A servo rotor's core is a pack of 70 steel sheets, 0.35 mm each, made and stacked in one progressive die. We need the sheet that closes each pack.

- The other 69 sheets carry round dimples, 1.2 mm across and 0.2 high, on their rear face at radius 8.9 from the shaft axis, at 0, 90, 180 and 270 degrees. This sheet locks onto the last of them.
- The next pack in the die must not lock onto it, and a flat brass plate lies against its rear face.
- Shaft seat: 14.06 mm over a knurl, pressed in.
- Eight magnets, 8 mm wide, lie on flats 10.7 mm from the axis, the first at 0 degrees. They need locating sideways while their glue cures.
- It carries flux like the rest of the pack.
- One per motor, 100,000 a year.

Since it carries the same flux and runs through the same die, it is stamped from the same 0.35 mm M270-35A. What changes is the locking: four holes of 1.18 mm where the other sheets have dimples. The neighbour's dimples press in by 0.02 mm and, being 0.2 high, stay below the rear face. That face is left flat for the brass plate and offers the next pack nothing to grip.

The outline is an octagon, 21.4 mm across flats. Between each two magnets stands a nib 0.6 mm high, and neighbouring nibs are 8.1 mm apart, so a magnet has 0.05 mm of play on each side. The bore is 14 mm, a press of 0.06 mm on the knurl. The holes keep 1.3 mm of steel to the bore and 1.2 mm to the flats.

CAD program (build123d, mm):

```python
"""Rotor end lamination."""

from math import cos, radians, sin
from build123d import *

SHEET = 0.35
DIMPLE = (1.2, 0.2)  # half-sheared interlock of the sheets: diameter, height
DIMPLE_PRESS = 0.02
POLES = 8
ROTOR_SEAT_D = 14
ROTOR_DIMPLE_R = 8.9
ROTOR_FLATS = 21.4
NIB_H = 0.6  # locates the magnets
MAGNET_W = 8


def turned(point, angle):
    """A point of a sketch, turned about the origin."""
    c, s = cos(radians(angle)), sin(radians(angle))
    return (point[0] * c - point[1] * s, point[0] * s + point[1] * c, *point[2:])


def pattern(radius, count, start=0):
    return [turned((radius, 0), start + 360 * k / count) for k in range(count)]


def outline(corners):
    """A face from corners (x, y), or (x, y, radius) where they are rounded."""
    points = [corner[:2] for corner in corners]
    area = sum(a[0] * b[1] - a[1] * b[0] for a, b in zip(points, points[1:] + points[:1]))
    with BuildSketch(mode=Mode.PRIVATE) as sketch:
        with BuildLine():
            Polyline(points if area > 0 else points[::-1], close=True)
        make_face()
        for x, y, radius in (corner for corner in corners if len(corner) == 3):
            fillet(sketch.vertices().sort_by_distance((x, y, 0))[0], radius)
    return sketch.sketch.face()


ROTOR_DIMPLES = pattern(ROTOR_DIMPLE_R, 4)


def rotor_corners():
    """An octagon with a nib between each two magnets."""
    flat, half = ROTOR_FLATS / 2, MAGNET_W / 2 + 0.05
    pole = [(flat + NIB_H, -half, 0.2), (flat, -half), (flat, half), (flat + NIB_H, half, 0.2)]
    return [turned(corner, 360 * k / POLES) for k in range(POLES) for corner in pole]


def rotor_blank():
    with BuildSketch(mode=Mode.PRIVATE) as blank:
        add(outline(rotor_corners()))
        Circle(ROTOR_SEAT_D / 2, mode=Mode.SUBTRACT)
    return blank.sketch


blank = rotor_blank()
dimples = ROTOR_DIMPLES

with BuildPart() as sheet:
    extrude(blank, amount=SHEET)
    with Locations(*dimples):
        Hole((DIMPLE[0] - DIMPLE_PRESS) / 2)

result = sheet.part
```
